We need the upright body of the robot's vertical axis, 358 mm long. y runs down from the top end, z from the mounting face, x from the centreline.

- **Adapter behind:** M4 threads at x ±18, y 226 and 296; dowels at x ±18, y 261.
- **Guide:** one rail 24 mm wide, y 67 to 347, seated at z 7; M4 every 40 mm from y 87.
- **Thrust block:** same width and seat, y 24 to 66; six M4 from behind at x ±7, y 30, 45, 60; dowel at y 45. It brings 3,000 N at z 36.
- **End plates:** M3 at (x ±27.5, z 4.5) and (±28, 33.5); dowels at (±18, 4).
- **Carriage:** 44 mm wide inside the body; its wings pass over the sides at z 41.
- **Sensors:** on the face x +32, z 22, adjustable, M3.
- **Chain bracket behind:** M4 at x 18, y 70 and 88.

200 a year.

Rail and thrust block share one width and one seat height, so a single straight groove can align both. That suits a constant section: a 6063-T6 extrusion, sawn to 358 mm and anodised clear.

The profile is a trough 64 mm wide and 40 high, with an 8 mm floor. One milling pass cuts a groove 24.1 mm wide and 1 mm deep down the middle. Guide and screw bearing then lie on the same line, and 7 mm of floor remains for the rail's M4 threads.

The thrust block's screws come from behind, with heads sunk 4 mm so that none stands proud of the back. The adapter's screws are sunk 4 mm from inside, below the moving guide block.

The sides stop 1 mm under the carriage's wings. Each has a T-slot for M3 square nuts at z 22, with 2 mm of wall behind it. In the one at x +32 the sensors slide to their trip points.

CAD program (build123d, mm):

```python
"""Z body."""

import math
from collections import namedtuple
from build123d import *

PX = (1, 0, 0)
PY = (0, 1, 0)
NY = (0, -1, 0)
PZ = (0, 0, 1)
NZ = (0, 0, -1)
STANDING = (Align.CENTER, Align.CENTER, Align.MIN)
PITCH = {3: 0.5, 4: 0.7, 5: 0.8, 8: 1}
CLEARANCE = {3: 3.4, 4: 4.5, 5: 5.5}
COUNTERBORE = {3: 6, 4: 7.5, 5: 9.5}
LEAD_IN, DRILL_ANGLE, REAM_STOCK, REAM_RUN = 0.4, 118, 0.1, 1
DOWEL_D = 3
DOWEL_DEPTH = 5.5
DOWEL_SLIP = 0.03
DOWEL_PRESS = 0.02
Holes = namedtuple("Holes", "kind d depth way points through sunk seat_d", defaults=(True, 0, 0))


def tapped(m, depth, way, points, through=False):
    return Holes("tap", m, depth, way, points, through)


def cleared(m, depth, way, points, sunk=0, seat_d=None):
    return Holes("drill", CLEARANCE[m], depth, way, points, True, sunk, seat_d or COUNTERBORE[m])


def slip_dowelled(way, points, depth=DOWEL_DEPTH, through=True):
    """In the piece that is lifted off its dowels."""
    return Holes("ream", DOWEL_D + DOWEL_SLIP, depth, way, points, through)


def jig_dowelled(way, points):
    """In the end of a long profile: reamed to the bottom, so no pilot hole runs on."""
    return Holes("jig ream", DOWEL_D - DOWEL_PRESS, DOWEL_DEPTH, way, points, False)


def pilot(holes):
    """Diameter and depth of the drill that goes ahead of a tap or reamer."""
    if holes.kind == "tap":
        return holes.d - PITCH[holes.d], holes.depth + 3 * PITCH[holes.d]
    return round(holes.d) - REAM_STOCK, holes.depth + (REAM_RUN if holes.kind == "ream" else 0)


def pair(half, middle=0):
    return (middle - half, middle + half)


def row(count, pitch, middle=0):
    return tuple(middle + (k - (count - 1) / 2) * pitch for k in range(count))


def grid(xs, ys, zs):
    xs, ys, zs = (v if isinstance(v, tuple) else (v,) for v in (xs, ys, zs))
    return [(x, y, z) for x in xs for y in ys for z in zs]


def at_y(y, points):
    return [(x, y, z) for x, z in points]


def symmetric(half):
    return [*half, *[(-x, z) for x, z in reversed(half)]]


Guide = namedtuple("Guide", "w h length pitch count screw sunk seat_d block_w block_l height skirt holes_x holes_y block_screw thread")
Z_GUIDE = Guide(24, 8.5, 280, 40, 7, 4, 4.5, 8, 40, 60.4, 14, 3.4, 28, 28, 3, 3.6)  # MGW12 with a long MGW12H block, 57 N m in pitch
SLOT_MOUTH = 3.4
SLOT_LIP = 1.5
SLOT_W = 5.9
SLOT_DEPTH = 4.5


def t_slot(mouth=SLOT_MOUTH, lip=SLOT_LIP, width=SLOT_W, depth=SLOT_DEPTH):
    """A T-slot's outline as (along the face, into the metal)."""
    return symmetric([(-mouth / 2, 0), (-mouth / 2, lip), (-width / 2, lip), (-width / 2, depth)])


SEAT_STOCK = 1
Y_HEIGHT = 147
Y_HALF = 50
Z_START = 408
Z_BODY_L = 358
Z_HALF = 32
Z_WALL = 40
Z_SEAT = 7
Z_SLOT_Z = 22
Z_GROOVE = Z_GUIDE.w + 0.1
Z_FLOOR = Z_SEAT + SEAT_STOCK
Z_SECTION = symmetric([(Z_HALF, 0), *[(Z_HALF - b, Z_SLOT_Z + a) for a, b in t_slot()], (Z_HALF, Z_WALL - 1), (Z_HALF - 1, Z_WALL), (27.5, Z_WALL),
                       (24.5, 36), (24.5, 31), (25.5, 29), (25.5, 17), (28, 15), (28, Z_FLOOR)])
Z_PORTS, Z_DOWELS = symmetric([(27.5, 4.5), (28, 33.5)]), [(x, 4) for x in pair(18)]
Z_RAIL_MIDDLE = 207
Z_FOOT_Y = (24, 66)
Z_FOOT_MIDDLE = sum(Z_FOOT_Y) / 2
Z_BLOCK_SCREWS = (pair(7), row(3, 15, Z_FOOT_MIDDLE))
Z_MOUNT_X, Z_MOUNT_Y, Z_MOUNT_MIDDLE = 18, 35, Z_START - Y_HEIGHT
LINK = 33.3
LINK_H = 24
Chain = namedtuple("Chain", "name fixed moving way start headings resting room holes")


def closed(headings, free, rise):
    """The links' headings, with the free one set so that the chain climbs by rise from end to end."""
    rest = rise / LINK - sum(math.sin(math.radians(h)) for k, h in enumerate(headings) if k != free)
    return [180 - math.degrees(math.asin(rest)) if k == free else h for k, h in enumerate(headings)]


Y_CHAIN_RISE = 80
Y_HEADINGS = closed([0] * 10 + [52, 102, 146, 177, 180, 180, 180], 13, Y_CHAIN_RISE)
Y_CHAIN = Chain("Y chain", "gantry", "saddle", PX, (-217, 352, Y_HEIGHT + Y_HALF + LINK_H / 2), Y_HEADINGS, 7, 25, 6.5)
Y_BRACKET_Z, Y_BRACKET_SCREWS = Y_CHAIN.start[2] + Y_CHAIN_RISE + LINK_H / 2, (19, 37)
Z_BODY_HOLES = {
    "rail": tapped(4, Z_SEAT, NZ, grid(0, row(Z_GUIDE.count, Z_GUIDE.pitch, Z_RAIL_MIDDLE), Z_SEAT), True),
    "mounting": cleared(4, Z_FLOOR, NZ, grid(pair(Z_MOUNT_X), pair(Z_MOUNT_Y, Z_MOUNT_MIDDLE), Z_FLOOR), 4),
    "dowels": slip_dowelled(PZ, grid(pair(Z_MOUNT_X), Z_MOUNT_MIDDLE, 0), Z_FLOOR),
    "chain bracket": tapped(4, Z_FLOOR, PZ, [(Z_MOUNT_X, Z_START - Y_BRACKET_Z - z, 0) for z in Y_BRACKET_SCREWS], True),
    "bearing block dowel": slip_dowelled(PZ, [(0, Z_FOOT_MIDDLE, 0)], Z_SEAT),
    "bearing block": cleared(4, Z_SEAT, PZ, grid(*Z_BLOCK_SCREWS, 0), 4),
    "head end": tapped(3, 8.5, PY, at_y(0, Z_PORTS)),
    "head dowels": jig_dowelled(PY, at_y(0, Z_DOWELS)),
    "tail end": tapped(3, 8.5, NY, at_y(Z_BODY_L, Z_PORTS)),
    "tail dowels": jig_dowelled(NY, at_y(Z_BODY_L, Z_DOWELS))}


def on(point, way=PZ, x_dir=None):
    """A place at point whose z runs along way."""
    return Plane(origin=point, x_dir=x_dir, z_dir=way).location


def across(y):
    """The sketch plane (x, z) at y; it extrudes toward -y."""
    return Plane.XZ.offset(-y)


def down(holes, depth=0):
    return [on(Vector(p) + Vector(holes.way) * depth, holes.way) for p in holes.points]


def drill(*patterns):
    """Cuts hole patterns into the piece being built, with their counterbores, pilot holes and lead-ins."""
    for holes in patterns:
        r = holes.d / 2
        with Locations(*down(holes)):
            Cylinder(r, holes.depth, align=STANDING, mode=Mode.SUBTRACT)
            if holes.sunk:
                Cylinder(holes.seat_d / 2, holes.sunk, align=STANDING, mode=Mode.SUBTRACT)
            if holes.kind == "sink":
                Cone(holes.seat_d / 2, 0, holes.seat_d / 2, align=STANDING, mode=Mode.SUBTRACT)
            if holes.kind in ("ream", "jig ream", "bore"):
                Cone(r + LEAD_IN, r - LEAD_IN, 2 * LEAD_IN, align=STANDING, mode=Mode.SUBTRACT)
        if holes.kind in ("tap", "ream", "jig ream") and not holes.through:
            d, depth = pilot(holes)
            with Locations(*down(holes)):
                Cylinder(d / 2, depth, align=STANDING, mode=Mode.SUBTRACT)
            with Locations(*down(holes, depth)):
                Cone(d / 2, 0, d / 2 / math.tan(math.radians(DRILL_ANGLE / 2)), align=STANDING, mode=Mode.SUBTRACT)


def slab(xs, ys, zs, mode=Mode.ADD):
    with Locations((sum(xs) / 2, sum(ys) / 2, sum(zs) / 2)):
        Box(*(abs(b - a) for a, b in (xs, ys, zs)), mode=mode)


with BuildPart() as piece:
    with BuildSketch(across(Z_BODY_L)):
        Polygon(*Z_SECTION, align=None)
    extrude(amount=Z_BODY_L)
    slab(pair(Z_GROOVE / 2), (0, Z_BODY_L), (Z_SEAT, Z_FLOOR), Mode.SUBTRACT)
    drill(*Z_BODY_HOLES.values())

result = piece.part
```
